A servo motor's rotor is balanced by taking metal off at its two ends, where the magnets and the steel core must not be touched. This piece provides that metal and closes off the magnets' ends.

- It sits on the shaft at either end of the core, on a ground seat of 16.04. In front it fills the 2 mm between the shaft's collar and the core; behind the core 3 mm of seat is free. It has to stay put without a key.
- The magnets form a ring 34.4 across outside. A glass band is wound over them and must run on, without a step, about 1 mm past the core's end.
- It touches the ends of magnets of alternating polarity and must not lead flux from one to the next.
- The rotor turns at up to 8,000 rpm.

Two a motor, 6,000 a year.

Steel would short the magnets' ends, so the plate is aluminium: 6061-T6, which cuts well and holds a press fit. A plain ring from bar 34.9 across loses hardly anything on the outside, so it is turned.

It is 34.4 across, level with the magnets, and the band runs smoothly over half its edge. The bore is 16.00 on a seat of 16.04. With the seat at its upper limit of 16.05, the grip stresses the bore by at most 0.05 / 16 × 69,000 = 216 MPa, under the alloy's yield of about 275. Aluminium grows more than steel: with the rotor at 140 °C, 120 above the workshop, the grip loses 16 × 0.000012 × 120 = 0.023. The bore must therefore be turned to between 16.00 and 16.01, and the seat ground to between 16.04 and 16.05. At least 0.04 - 0.01 - 0.023 = 0.007 of grip is then left, enough for so light a ring, and no key is needed.

At 2 mm thick the plate sets the core's distance from the collar, fits the free seat behind and gives a face to drill for balance, while weighing only 4 g. All edges are chamfered 0.3, which starts the plate on the shaft and keeps a sharp edge off the glass.

The model, in CadQuery:

```python
"""Balancing plate."""

import cadquery as cq

EDGE_BREAK = 0.3
CORE_D, CORE_BORE = 28.3, 16
MAGNET_T = 3
GLUE = 0.05
ROTOR_D = CORE_D + 2 * (GLUE + MAGNET_T)
PLATE_T = 2


def ring(outside, bore, length, edge=0):
    """A plain ring on z = 0, with all four edges chamfered by edge."""
    part = cq.Workplane("XY").circle(outside / 2).circle(bore / 2).extrude(length)
    if edge:
        part = part.edges("%CIRCLE").chamfer(edge)
    return part


BALANCE_PLATE = (ROTOR_D, CORE_BORE, PLATE_T)

result = ring(*BALANCE_PLATE, EDGE_BREAK)
```
